A safety laser scanner looks out from each front corner of a driverless truck. It needs a holder on the steel skirt. Datum: the skirt's outer face, the scanner's centreline and its underside.
- Scanner: 60 x 60, 58 high, 260 g, its back 22 from the skirt. Both flanks have two M5 threads, 44 from the skirt, at heights 11 and 31.
- It sees 270 degrees from just above its body; nothing may rise past 58.
- Its lead leaves the back at height 21 and enters the skirt through a 16 mm hole.
- It must slide out forward, and must not be strained when screwed down.
- Skirt face available: about 95 wide.
- One piece for both corners; 800 a year.

The scanner is light, so stiffness against knocks matters more than strength. A U of 3 mm S235 sheet, laser-cut with two bends, gives it a back to weld to the skirt and a cheek on each side.

If both cheeks were screwed, they would pull on the housing whenever the bends came out a little wide or narrow. So only one cheek has holes, two of 5.5. The inside is 61.5 wide, and the other cheek stands 1.5 clear as a guard.

The cheeks reach 58 out, 14 past the screws, and are 42 high, well under the field of view. A 16 mm hole in the back lets the lead through.

All holes lie symmetrically about mid-height. The holder can be turned over for the other corner, with its screwed cheek on the opposite side.

CAD program (CadQuery, mm):

```python
"""Scanner holder."""

import cadquery as cq

CLEAR = {3: 3.4, 4: 4.5, 5: 5.5, 6: 6.6, 8: 9, 10: 11, 12: 13.5, 16: 17.5}  # ISO 273
SCANNER = 60
HOLDER_T, HOLDER_H, HOLDER_DEEP, HOLDER_PLAY, SCANNER_SCREW_SPAN = 3, 42, 58, 1.5, 20
SCANNER_LEAD_Z = HOLDER_H / 2


def make_scanner_holder():
    fast, free = SCANNER / 2 + HOLDER_T, -SCANNER / 2 - HOLDER_PLAY - HOLDER_T
    space = (
        cq.Workplane("XY", origin=(HOLDER_T, free + HOLDER_T, 0))
        .box(HOLDER_DEEP, fast - free - 2 * HOLDER_T, HOLDER_H, centered=False)
        .edges("|Z and <X")
        .fillet(HOLDER_T)
    )
    holder = (
        cq.Workplane("XY", origin=(0, free, 0))
        .box(HOLDER_DEEP, fast - free, HOLDER_H, centered=False)
        .edges("|Z and <X")
        .fillet(2 * HOLDER_T)
        .cut(space)
    )
    holder = (
        holder.copyWorkplane(cq.Workplane("XZ", origin=(HOLDER_DEEP - 14, fast, HOLDER_H / 2)))
        .rarray(1, SCANNER_SCREW_SPAN, 1, 2)
        .circle(CLEAR[5] / 2)
        .cutBlind(5)
    )
    return (
        holder.copyWorkplane(cq.Workplane("YZ", origin=(0, 0, SCANNER_LEAD_Z)))
        .circle(16 / 2)
        .cutBlind(8)
    )


result = make_scanner_holder()
```
